Turret of a robot arm. Sizes in mm from axis 1 (vertical) and the floor; x forward, y left.

- z 330, below: reducer, spigot 270, M16 on 324, six per side about ±93°; stop block at x 265, two M16.
- Inside, in oil: gear 246 across, z 372–400; 66 pinion at x −150.
- z 440: motor 1 at x −150; seal 100 × 10 on axis 1; harness stand, M8, x ±22, y −76.
- Axis 2, along y, at x 400, z 550: reducer at y −46, spigot 280, 20 M12 on 308; motor 2 at y 22.
- Both motors: spigot 180, four M12 on 215.
- Each reducer is clocked by a 10 dowel: the lower at x 162, y 0, axis 2's at x 246, z 550.
- z 350: transport lugs, M12, x 22 and 50, y ±204; conduit post, M8, x −65 and −25, y −216.

Axis 2 peaks at 7,800 N m. The arm's buffers land at x/z 160/600 (face along −3°) and 546/354 (along −62°), y −50. 400 a year, factory floor.

One piece must hold two axes square to each other, keep oil in and stay stiff. Ductile iron, sand-cast round two cores, does that without welding. One core forms the gear chamber, of 128 mm radius: 5 mm clear of the gear, inside a wall of about 16. The other hollows the spine.

The spine is a box about 168 mm wide, open on its right side. It carries the round upright plate of axis 2 down to a table 480 across, which takes the M16 bolts.

The reducer's 280 pilot and motor 2's 180 pilot are both bored to size from the right in one set-up, so that the input gear runs true. At peak torque each of the 20 screws has to hold 7,800 / (20 × 0.154) = 2.5 kN against slip.

Two cast lugs meet the arm's buffers. Their faces are laid out at the stop angles, so that each buffer is pressed flat. Outer faces have draft, and the seats have stock for milling.

The model, in CadQuery:

```python
"""Turret."""

import math
import cadquery as cq

SHOULDER_X, SHOULDER_Z = 400, 550
TRAVEL = {1: (-180, 180), 2: (-60, 125), 3: (-90, 75), 4: (-2700, 2700), 5: (-123, 123), 6: (-2700, 2700)}  # degrees, by axis; only axis 2's range is used here
WAY = {"+X": (1, 0, 0), "-X": (-1, 0, 0), "+Y": (0, 1, 0), "-Y": (0, -1, 0), "+Z": (0, 0, 1), "-Z": (0, 0, -1)}
PITCH = {3: 0.5, 4: 0.7, 5: 0.8, 6: 1, 8: 1.25, 10: 1.5, 12: 1.75, 16: 2}
CLEARANCE = {3: 3.4, 4: 4.5, 5: 5.5, 6: 6.6, 8: 9, 10: 11, 12: 13.5, 16: 17.5}
STOCK = 3
DRAFT = 1.2
DOWEL_LENGTH = {6: 12, 8: 20, 10: 24}
CENTRE = (0, 0)


def point(way, spot, level):
    """A spot (y, z), (x, z) or (x, y) at a level along X, Y or Z."""
    u, v = spot
    return {"X": (level, u, v), "Y": (u, level, v), "Z": (u, v, level)}[way[1]]


def plane(way, spot=CENTRE, level=0):
    """The plane through that point that looks along way."""
    return cq.Plane(origin=point(way, spot, level), xDir=WAY["+Y" if way[1] == "X" else "+X"], normal=WAY[way])


def polar(radius, angle, centre=CENTRE):
    return centre[0] + radius * math.cos(math.radians(angle)), centre[1] + radius * math.sin(math.radians(angle))


def bolt_circle(d, count, first=0, centre=CENTRE):
    return [polar(d / 2, first + 360 * k / count, centre) for k in range(count)]


def bolt_groups(d, middles, offsets, centre=CENTRE):
    return [polar(d / 2, middle + offset, centre) for middle in middles for offset in offsets]


def flipped(spots):
    return [(u, -v) for u, v in spots]


def revolved(outline, where=plane("+Z")):
    """The solid that an outline of (radius, height) sweeps about a plane's normal."""
    solid = cq.Workplane("XZ").polyline(outline).close().revolve(360, (0, 0, 0), (0, 1, 0)).val()
    return solid.moved(cq.Location(where))


def holes(way, spots, level, d, depth, kind="drill", rise=0):
    """Holes whose mouths lie at level and open toward way. kind: drill, flat (a counterbore), ream, tap (blind) or nut (tapped through).
    rise: metal that stands above the mouth."""
    r, top = d / 2, rise + 0.5
    outline = [(0, top), (r, top), (r, -depth), (0, -depth)]
    if kind == "tap":
        core, floor = (d - PITCH[d]) / 2, -depth - 3 * PITCH[d]
        outline[3:] = [(core, -depth), (core, floor), (0, floor - core * math.tan(math.radians(20)))]
    if kind == "ream":  # it ends in the drill's point
        outline[3] = (0, -depth - 0.3 * d)
    return [revolved(outline, plane(way, spot, level)) for spot in spots]


def bore(way, spot, level, d, depth, lead=0.8):
    """A bore with a lead-in at its mouth."""
    r, top = d / 2, 0.5
    mouth = [(r + lead, top), (r + lead, 0), (r, -lead)] if lead else [(r, top)]
    return [revolved([(0, top), *mouth, (r, -depth), (0, -depth)], plane(way, spot, level))]


def seat(way, spot, level, d, rise=8):
    """A round face at level, cleared to rise above it."""
    return [revolved([(0, 0), (d / 2, 0), (d / 2, rise), (0, rise)], plane(way, spot, level))]


def pad(way, spot, level, width, height, rise=8, corner=11):
    """A face of width by height at level, square to Z, with round corners, cleared to rise above it."""
    return cq.Workplane(plane(way, spot, level)).rect(width, height).extrude(rise).edges("|Z").fillet(corner).vals()


def dowel_hole(way, spot, level, d):
    """One half of the seat of the dowel that clocks a joint"""
    return holes(way, [spot], level, d, DOWEL_LENGTH[d] / 2 + 1, "ream")


def zero_seat(way, spot, level, depth=10):
    """Both links of an axis have one. The mastering gauge's two pins enter them only when the axis stands at zero"""
    return holes(way, [spot], level, 6, depth, "ream", 2)


SIDE = cq.Plane.named("XZ")  # the mould's parting; the front of drafted() lies toward -Y, the robot's right


def drafted(face, front, back=0, taper=DRAFT):
    """A face on the parting plane, drawn with draft to both sides."""
    solid = cq.Solid.extrudeLinear(face, cq.Vector(0, 0, front), taper)
    if back:
        solid = solid.fuse(cq.Solid.extrudeLinear(face, cq.Vector(0, 0, back), taper).mirror("XY"))
    return solid.moved(cq.Location(SIDE))


def wedge(spots, reach=300):
    """What lies within an outline on the parting plane, with the least draft: it gives flat end faces their draft."""
    return drafted(outline_of(spots), reach, reach, 1)


def between(u0, u1, v0, v1):
    return [(u0, v0), (u1, v0), (u1, v1), (u0, v1)]


def outline_of(spots, corner=0):
    """A face through the spots, anticlockwise, with round corners."""
    face = cq.Face.makeFromWires(cq.Wire.makePolygon([cq.Vector(u, v, 0) for u, v in spots], close=True))
    return face.fillet2D(corner, face.Vertices()) if corner else face


MAIN_MOTOR_PILOT, MAIN_MOTOR_CIRCLE = 180, 215
MOTOR_PILOT = 3
TURRET_FACE = 330
TURRET_BOLTS = bolt_groups(324, (93, -93), (-40, -24, -8, 8, 24, 40))
TURRET_DOWEL = (162, 0)
TURRET_PILOT = 270
GEAR_MODULE, CENTRE_TEETH, PINION1_TEETH = 3, 80, 20
MOTOR1_X, MOTOR1_Z = -GEAR_MODULE * (CENTRE_TEETH + PINION1_TEETH) / 2, 440
AXIS2 = (SHOULDER_X, SHOULDER_Z)
TABLE_D, TABLE_TOP, TABLE_SEAT, HOUSING_R, HOUSING_TOP, CHAMBER_R, CHAMBER_TOP = 480, 357, 350, 144, 426, 128, 410
CHEEK_R, CASE2_Y, CASE2_PILOT, MOTOR2_Y = 185, -46, 280, 22
CASE2_CIRCLE, CASE2_FLOOR = 308, -10
CASE2_BOLTS, CASE2_DOWEL = bolt_circle(CASE2_CIRCLE, 20, 9, AXIS2), polar(CASE2_CIRCLE / 2, 180, AXIS2)
EYE_TOP = 756
LIFT_X = 36
LIFT_WIDTH = 64
LIFT_BOLTS = [(LIFT_X + u, 204) for u in (-14, 14)]
POST_X = -45
POST_BOLTS = [(POST_X + u, -216) for u in (-20, 20)]
STAND_BOLTS = [(u, -76) for u in (-22, 22)]
OIL1, OIL2 = (-30, 96), bolt_circle(236, 2, 90, AXIS2)
STOP1_X = 265
STOP1_SIZE = (70, 60, 50)
STOP1_BOLTS = [(u, 0) for u in (-19, 19)]
BUFFER_REACH = 242
BUFFER_LEAN = 26
BUFFER_OFFSET = 37
BUFFER_Y = -50
SPINE_Y, OVERTRAVEL = -72, 1  # degrees beyond the range


def buffer_line(end, back, half, turn=0, centre=CENTRE):
    """The inner and outer end of a line so far behind the face of the buffer for that end of the range, with the arm turned by turn."""
    side = (-1, 1)[end]
    heading = 90 - turn - side * BUFFER_LEAN
    return [polar(BUFFER_REACH + along, heading, polar(BUFFER_OFFSET + back, heading + side * 90, centre)) for along in (-half, half)]


def turret_stop(end):
    """The turret's face that this buffer meets, on the parting."""
    return buffer_line(end, -BUFFER_Y * math.tan(math.radians(DRAFT)), 38, TRAVEL[2][end] + (-OVERTRAVEL, OVERTRAVEL)[end], AXIS2)


TURRET_CUTS = [
    seat("-Z", CENTRE, TURRET_FACE, TABLE_D + 20),  # underside
    bore("-Z", CENTRE, TURRET_FACE, TURRET_PILOT, 8),  # reducer 1 pilot
    pad("+Z", (-102, 0), MOTOR1_Z, 328, 240),  # motor 1 face
    bore("+Z", (MOTOR1_X, 0), MOTOR1_Z, MAIN_MOTOR_PILOT, MOTOR_PILOT + 1),  # motor 1 pilot
    bore("+Z", CENTRE, MOTOR1_Z, 100, 10),  # seal seat
    holes("+Z", bolt_circle(MAIN_MOTOR_CIRCLE, 4, 45, (MOTOR1_X, 0)), MOTOR1_Z, 12, 19, "tap"),  # motor 1 screws
    holes("+Z", [OIL1], MOTOR1_Z, 16, MOTOR1_Z - CHAMBER_TOP, "nut"),  # oil filler
    holes("+Z", STAND_BOLTS, MOTOR1_Z, 8, 15, "tap"),  # stand screws
    pad("+Z", (LIFT_X, 222), TABLE_SEAT, LIFT_WIDTH + 16, 86),  # left lug seat
    pad("+Z", (-8, -220), TABLE_SEAT, 170, 90),  # right lug and post seat
    holes("+Z", TURRET_BOLTS, TABLE_TOP, 28, TABLE_TOP - TABLE_SEAT, "flat"),  # bolt seats
    holes("+Z", TURRET_BOLTS, TABLE_SEAT, CLEARANCE[16], TABLE_SEAT - TURRET_FACE),  # turret bolts
    holes("+Z", LIFT_BOLTS + flipped(LIFT_BOLTS), TABLE_SEAT, 12, TABLE_SEAT - TURRET_FACE, "nut"),  # lug screws
    holes("+Z", POST_BOLTS, TABLE_SEAT, 8, TABLE_SEAT - TURRET_FACE, "nut"),  # post screws
    seat("+Z", (SHOULDER_X, 0), EYE_TOP, 70),  # eye boss
    holes("+Z", [(SHOULDER_X, 0)], EYE_TOP, 16, 26, "tap"),  # lifting eye
    seat("-Y", AXIS2, CASE2_Y, 356),  # reducer 2 face
    bore("-Y", AXIS2, CASE2_Y, CASE2_PILOT, 18),  # reducer 2 pilot
    bore("-Y", AXIS2, CASE2_FLOOR, MAIN_MOTOR_PILOT, MOTOR2_Y - CASE2_FLOOR, 0),  # motor 2 pilot, cut with the reducer's pilot, so that the input gear runs true
    holes("-Y", CASE2_BOLTS, CASE2_Y, 12, 23, "tap"),  # reducer 2 bolts
    seat("+Y", AXIS2, MOTOR2_Y, 280),  # motor 2 face
    bore("+Y", AXIS2, MOTOR2_Y, MAIN_MOTOR_PILOT, 2),  # motor 2 mouth
    holes("+Y", bolt_circle(MAIN_MOTOR_CIRCLE, 4, 45, AXIS2), MOTOR2_Y, 12, 20, "tap"),  # motor 2 screws
    holes("+Y", OIL2, MOTOR2_Y, 12, 32, "nut"),  # oil filler and drain
    pad("-Z", (STOP1_X, 0), TURRET_FACE, STOP1_SIZE[0] + 12, STOP1_SIZE[1] + 34),  # stop seat
    holes("-Z", [(STOP1_X + u, v) for u, v in STOP1_BOLTS], TURRET_FACE, 16, 27, "tap"),  # stop screws
    dowel_hole("-Z", TURRET_DOWEL, TURRET_FACE, 10),
    dowel_hole("-Y", CASE2_DOWEL, CASE2_Y, 10),
    zero_seat("-Z", (345, 0), 316, 14),  # over the base's zero bush
    zero_seat("+X", (-33, SHOULDER_Z), SHOULDER_X + 175),
]


def soft_edged(solid, radius):
    """The solid with the edges of its outermost faces along Y rounded."""
    return cq.Workplane(obj=solid).faces("<Y or >Y").edges().fillet(radius)


def turret_outside():
    cheek = cq.Face.makeFromWires(
        cq.Workplane("XY")
        .polyline([polar(CHEEK_R, 128, AXIS2), (140, 588), (68, 504), (68, 345), (255, 345), (330, 316), (560, 313), (566, 319), (530, 388), polar(CHEEK_R, -50, AXIS2)])
        .threePointArc(polar(CHEEK_R, 40, AXIS2), polar(CHEEK_R, 128, AXIS2))
        .close()
        .val()
    )
    cheek = cheek.fillet2D(8, [v for v in cheek.Vertices() if v.X > 500 and v.Y > 380])
    spine = cq.Face.makeFromWires(
        cq.Workplane("XY")
        .polyline([polar(CHEEK_R, 156, AXIS2), (208, 614), (72, 490), (72, 344), (297, 343), polar(CHEEK_R, 243, AXIS2)])
        .threePointArc(polar(CHEEK_R, 200, AXIS2), polar(CHEEK_R, 156, AXIS2))
        .close()
        .val()
    )
    spine = spine.fillet2D(7, spine.Vertices())
    part = (
        cq.Workplane("XY", origin=(0, 0, 320))
        .circle(TABLE_D / 2)
        .extrude(40)
        .intersect(wedge(between(-260, 260, 324, TABLE_TOP)))
        .union(revolved([(0, 345), (HOUSING_R + 1, 345), (HOUSING_R, HOUSING_TOP - 14), (HOUSING_R - 10, HOUSING_TOP - 4), (0, HOUSING_TOP)]))
        .union(revolved([(0, 345), (56, 345), (56, 420), (0, 420)], plane("+Z", (MOTOR1_X, 0))))
        .union(drafted(outline_of([(MOTOR1_X - 100, 409), (80, 409), (80, MOTOR1_Z + 5), (MOTOR1_X - 100, MOTOR1_Z + 5)], 4), 98, 98, 1))
        .union(revolved([(0, 415), (17, 415), (16, MOTOR1_Z + 2.2), (0, MOTOR1_Z + 2.6)], plane("+Z", OIL1)))
        .union(soft_edged(drafted(cheek, 20, 19), 3))
        .union(soft_edged(drafted(spine, -SPINE_Y, 96, 1.5), 3.5))
        .union(revolved([(0, 0), (176, 0), (175, STOCK - CASE2_Y), (0, STOCK - CASE2_Y)], plane("-Y", AXIS2)))
        .union(revolved([(0, 0), (140, 0), (136, MOTOR2_Y + STOCK), (0, MOTOR2_Y + STOCK)], plane("+Y", AXIS2)))
        .union(revolved([(0, 700), (24, 700), (22, EYE_TOP + 2.4), (0, EYE_TOP + STOCK)], plane("+Z", (SHOULDER_X, 0))))
    )
    # the tray under the reducer, whose corner leaves the arm room to squeeze its buffer, and the lugs that the arm's buffers meet
    tray = drafted(outline_of([(190, 334), (448, 333), (448, 353), (190, 355)], 3), 200, 200, 1)
    plan = outline_of([(170, -165), (376, -145), (440, -66), (460, 0), (320, 104), (170, 165)], 10)
    room = cq.Solid.extrudeLinear(plan, cq.Vector(0, 0, 100)).moved(cq.Location(cq.Vector(0, 0, 300)))
    return (
        part.union(cq.Workplane(obj=tray).intersect(room))
        .union(drafted(outline_of([(478, 318), (559, 315), *turret_stop(1)[::-1], (508, 386), (478, 362)], 2.5), -SPINE_Y))
        .union(drafted(outline_of([*turret_stop(0), (114, 522), (205, 594)], 2.5), -SPINE_Y - 4))
        .union(drafted(outline_of(between(STOP1_X - 38, STOP1_X + 38, TURRET_FACE - 4, 345), 2), 40, 40, 1))
    )


def turret_rooms():
    """The gear chamber, the pocket in the spine and the pocket behind reducer 2."""
    chamber = cq.Workplane(
        obj=revolved([(0, 294), (CHAMBER_R + 2, 297), (CHAMBER_R + 3, 340), (CHAMBER_R, 344), (CHAMBER_R, CHAMBER_TOP - 6), (CHAMBER_R - 6, CHAMBER_TOP), (44, CHAMBER_TOP), (44, 470), (0, 471)])
    ).union(revolved([(0, 352), (36, 352), (41, 357), (41, 470), (0, 471)], plane("+Z", (MOTOR1_X, 0))))
    pocket = outline_of([(92, 446), (162, 446), (162, 378), (264, 378), (214, 462), (198, 530), (199, 582), (92, 484)], 6)
    r, pilot = CASE2_PILOT / 2, MAIN_MOTOR_PILOT / 2 - STOCK
    behind = [(0, CASE2_Y - 4), (r - 2.5, CASE2_Y - 4), (r - 4, CASE2_FLOOR - 6), (r - 10, CASE2_FLOOR), (pilot, CASE2_FLOOR), (pilot - 0.5, 0), (pilot, MOTOR2_Y + 4), (0, MOTOR2_Y + 4)]
    return chamber, drafted(pocket, 112, 80, 1), revolved(behind, plane("+Y", AXIS2))


part = turret_outside()
for room in turret_rooms():
    part = part.cut(room)
for solids in TURRET_CUTS:
    part = part.cut(cq.Workplane("XY").newObject(solids), clean=False)

result = part
```
